A robotic mower's nose rides on one swivelling wheel, and this is the rigid inside of that wheel. A soft tyre, 80 mm across and 33 mm wide, will be moulded onto it and must neither creep round nor slide off sideways. The wheel turns on a fixed 8 mm steel axle. Measured from the wheel's middle plane, steel washers at 20.5 mm on each side keep grass off the axle and limit the end play. The load is up to 40 N going downhill, at a slow walking pace, with wet soil and grit about. There is no room for grease fittings, and nobody will service it. Production is 20,000 a year.

With 40 N at low speed a plain bore is enough. The hub is 40.4 mm long, so the pressure on the 8 mm axle is 40 / (8 × 40.4) = 0.12 MPa. PP runs on steel without grease and takes up no water. The bore is 8.2 mm, drilled straight after moulding, and the hub leaves 0.3 mm to each washer.

The rim is 68 mm across, which leaves 6 mm for the tyre, and 29 mm wide, so that the tyre can wrap its edges. A ring 1 mm high and 2.4 mm wide runs round its middle and keeps the tyre from sliding sideways; the bond to the moulded-on tyre keeps it from creeping round.

A 3 mm web in the middle plane joins hub and rim, with six ribs on each side. The part is the same on both sides of that plane, so the mould opens there, and rim and ribs taper outward from it. The rim is about 2.4 to 2.8 mm thick, near the web's thickness, so it cools evenly.

The part in CadQuery (millimetres):

```python
"""Caster core."""

import math
import cadquery as cq

CASTER_R = 40
DRAFT = 0.6
FORK_INSIDE = 45
CASTER_WIDE = 33
CORE_RIB = 1


def slope(degrees):
    return math.tan(math.radians(degrees))


def mirrored(half):
    return half + [(x, -y) for x, y in reversed(half)]


def ribs(r0, r1, z0, z1, thick=1.6):
    """Six radial ribs from r0 to r1 in plan, thick at their free edge z1."""
    grow = (z1 - z0) * slope(DRAFT)
    return (
        cq.Workplane("XY", origin=(0, 0, z0))
        .polarArray((r0 + r1) / 2, 0, 360, 6)
        .rect(r1 - r0 + 2 * grow, thick + 2 * grow)
        .extrude(z1 - z0, taper=DRAFT)
    )


CASTER_HUB = FORK_INSIDE / 2 - 2.3
CORE_R, CORE_HALF, CORE_BORE = CASTER_R - 6, CASTER_WIDE / 2 - 2, 8.2

bore = CORE_BORE / 2
side = [(CORE_R + CORE_RIB, 1.2), (CORE_R, 1.3), (CORE_R - 0.2, CORE_HALF), (CORE_R - 2.6, CORE_HALF), (CORE_R - 2.8, 1.5), (7.4, 1.5), (7.1, CASTER_HUB), (bore, CASTER_HUB)]
core = cq.Workplane("XZ").polyline(mirrored(side)).close().revolve(360, (0, 0, 0), (0, 1, 0))

upper = ribs(6.5, CORE_R - 2, 1, CORE_HALF - 2)
core = core.union(upper).union(upper.mirror("XY"))

result = core
```
